A hollow 25.4 mm bolt carries a vacuum gun through a chamber baseplate. It needs a flange on the chamber side that seals to the plate and can be held by a spanner. Yearly need: 200.

Datum: the baseplate's chamber face, with distances into the chamber.
- Baseplate hole: 26 mm, air inside it, vacuum round the flange.
- Seal: O-ring 33 x 3, squeezed 20 to 28%, with metal to metal contact.
- The bolt's head is 28 mm across and lies from 3 to 5 mm. The shank is 25.4 mm. The nut's pull, allow 1,000 N, comes through the head.
- Bolt and flange are to be joined vacuum tight from the chamber side, and the join may carry no pull.
- A hinge block comes to rest against the flange at 6.5 mm, so nothing may stand past that.
- The shop cannot cut a face groove with the bolt in place.

Made apart from the bolt, the flange offers its sealing face to the lathe with nothing in the way. It is sawn and turned from 304 hexagon, 41 mm across flats for the spanner, and the groove is turned too, so that its tool marks run round with the O-ring and not across it.

The groove runs from 31 to 39 mm in diameter, 2.3 mm deep, so the 3 mm cord is squeezed 23%. Its outer wall equals the O-ring's 39 mm outside, because air in the hole pushes the ring outward. The groove leaves 1 mm at the flats.

Behind, a 28.1 mm counterbore 3.5 mm deep takes the bolt's head. The head bears on the shoulder over about 72 mm², or 14 MPa at 1,000 N, so the weld only seals. The head sits 1.5 mm below the surface, and the weld bead lies in that recess, clear of the hinge block.

A 0.4 mm chamfer on the shoulder's edge clears the corner under the head.

CAD program (CadQuery, mm):

```python
"""Feedthrough flange.

z = 0 is the face toward the hinge block, and z runs toward the baseplate, whose chamber face is at z = 6.5.
A place d into the chamber is thus at z = 6.5 - d.
"""

import math

import cadquery as cq

EDGE = 0.4
FIT = 0.1
BEAD_ROOM = 1.5
BOLT_D = 25.4
HEX = 41
HEX_CORNERS = 46
FLANGE_T = 6.5
BODY_HEAD = 28
BODY_HEAD_T = 2
FLANGE_GROOVE_D, FLANGE_GROOVE_W, FLANGE_GROOVE_DEPTH = 35, 4, 2.3  # 23% squeeze


def make_hexagon(length):
    hexagon = cq.Workplane("XY").polygon(6, HEX / math.cos(math.pi / 6)).extrude(length)
    return (
        cq.Workplane("XY")
        .circle(HEX_CORNERS / 2)
        .extrude(length)
        .edges("%CIRCLE")
        .chamfer(1)
        .intersect(hexagon)
    )


seat_z = BEAD_ROOM + BODY_HEAD_T

result = (
    make_hexagon(FLANGE_T)
    .faces("<Z")
    .workplane()
    .cboreHole(BOLT_D + FIT, BODY_HEAD + FIT, seat_z)
    .edges("%CIRCLE")
    .filter(lambda e: abs(e.radius() - (BOLT_D + FIT) / 2) < 1e-4 and abs(e.Center().z - seat_z) < 1e-4)
    .chamfer(EDGE)
)

groove = (
    cq.Workplane("XY", origin=(0, 0, FLANGE_T - FLANGE_GROOVE_DEPTH))
    .circle((FLANGE_GROOVE_D + FLANGE_GROOVE_W) / 2)
    .circle((FLANGE_GROOVE_D - FLANGE_GROOVE_W) / 2)
    .extrude(FLANGE_GROOVE_DEPTH)
)

result = result.cut(groove)
```
